- Purpose: a fixed screen over a valve's turning indicator, so that only one colour shows at each end of travel.
- The indicator is a half ball of 20.5 mm radius, centred on the axis 0.6 mm above the cover's flat top. Two red and two yellow fields alternate round it. It turns 90 degrees, and each end can be trimmed by 5 degrees.
- A clear dome covers both. Its inside is a half ball of 23.5 mm radius, centred on the axis at the cover's top.
- The cover has two holes, 2.2 mm in diameter and 2.3 deep, on opposite sides, 22 mm from the axis. The colours must show 90 degrees round from these holes, on both sides.
- The cover is screwed on and off, and the mask must keep its angle on it. The dome is all that stops it from lifting.
- No load; dry. People read it from a walkway.
- 3,000 pieces a year are needed.

Between indicator and dome there is room only for a thin shell. I make it a half ball of 23.2 mm outside radius and 1.5 mm wall, which leaves 0.3 mm to the dome and 0.6 mm to the indicator's top. It is moulded in black ABS, against which red and yellow stand out.

The two windows are up to 80 degrees wide. What shows when shut and what shows when open then lie at least 10 degrees apart, so the edge between two colours is hidden by 5 degrees. A stop trimmed by that much brings it just to the window's side.

The windows end 2 mm above the foot, so an unbroken ring joins the two halves. Their sides run straight down with 2 degrees of draft, and the mould opens without slides.

Two pegs, about 2 mm thick and 2 mm long, key the mask to the cover. It can rise only 0.3 mm before it meets the dome, so they can't leave their holes.

A small flat on the rim takes the gate and leaves its remnant 0.7 mm of room before the dome.

The model, in FreeCAD:

```python
"""Mask."""

import math
import FreeCAD as App
import Part
from FreeCAD import Vector

SIDES = (1, -1)


def polar(r, angle):
    return r * math.cos(math.radians(angle)), r * math.sin(math.radians(angle))


def slope(angle):
    return math.tan(math.radians(angle))


MASK_R = 23.2
MASK_ANGLE = 100
MASK_CROWN = 10
SHELL_T = 1.5
MASK_GATE_X = MASK_R - 0.4  # a flat keeps the gate's vestige clear of the dome
MASK_SEATS = [(0, s * (MASK_R - 1.2)) for s in SIDES]  # pegs key the mask to the cover
MASK_SEAT_D = 2.2
MASK_SEAT_DEPTH = 2.3
WINDOW_Z = 2
WINDOW_CORNER_R = 2
WINDOW_DRAFT = 2


def post(d, z0, z1, draft=0):
    """A round boss or core of diameter d at z0, which widens by its draft toward z1."""
    height = z1 - z0
    return Part.makeCone(d / 2, d / 2 + height * slope(draft), height, Vector(0, 0, z0))


def half_ball(r):
    return Part.makeSphere(r, Vector(0, 0, 0), Vector(0, 0, 1), 0, 90, 360)


def window_outline(z):
    """The window's outline at height z, drawn in by its draft below the crown."""
    inset = (MASK_R - z) * slope(WINDOW_DRAFT)
    side = 90 - MASK_ANGLE / 2
    shift = inset / math.cos(math.radians(side))

    # The corner's arcs share one centre at every height
    cx = polar(MASK_CROWN, side)[0] + WINDOW_CORNER_R
    cy = cx * slope(side) - WINDOW_CORNER_R / math.cos(math.radians(side))
    r = WINDOW_CORNER_R - inset

    far_x = polar(2 * MASK_R, side)[0] - inset
    half = [(far_x, far_x * slope(side) - shift)]
    for angle in (90 + side, (270 + side) / 2, 180):
        dx, dy = polar(r, angle)
        half.append((cx + dx, cy + dy))

    far, a, mid, b = [Vector(x, y, z) for x, y in half]
    far2, a2, mid2, b2 = [Vector(x, -y, z) for x, y in half]
    return Part.Wire([
        Part.LineSegment(far, a).toShape(),
        Part.Arc(a, mid, b).toShape(),
        Part.LineSegment(b, b2).toShape(),
        Part.Arc(b2, mid2, a2).toShape(),
        Part.LineSegment(a2, far2).toShape(),
        Part.LineSegment(far2, far).toShape(),
    ])


mask = half_ball(MASK_R).cut(half_ball(MASK_R - SHELL_T))

# two windows
window = Part.makeLoft([window_outline(MASK_R), window_outline(WINDOW_Z)], True, True)
for angle in (0, 180):
    mask = mask.cut(window.rotated(Vector(0, 0, 0), Vector(0, 0, 1), angle))

mask = mask.cut(Part.makeBox(MASK_R, 2 * MASK_R, 2 * MASK_R, Vector(MASK_GATE_X, -MASK_R, -MASK_R)))

pegs = []
for x, y in MASK_SEATS:
    peg = post(MASK_SEAT_D - 0.25, 0.3 - MASK_SEAT_DEPTH, MASK_R, 0.6).translated(Vector(x, y, 0))
    pegs.append(peg.common(Part.makeSphere(MASK_R - 0.1)))
mask = mask.multiFuse(pegs).removeSplitter()

result = mask
Part.show(result)
```
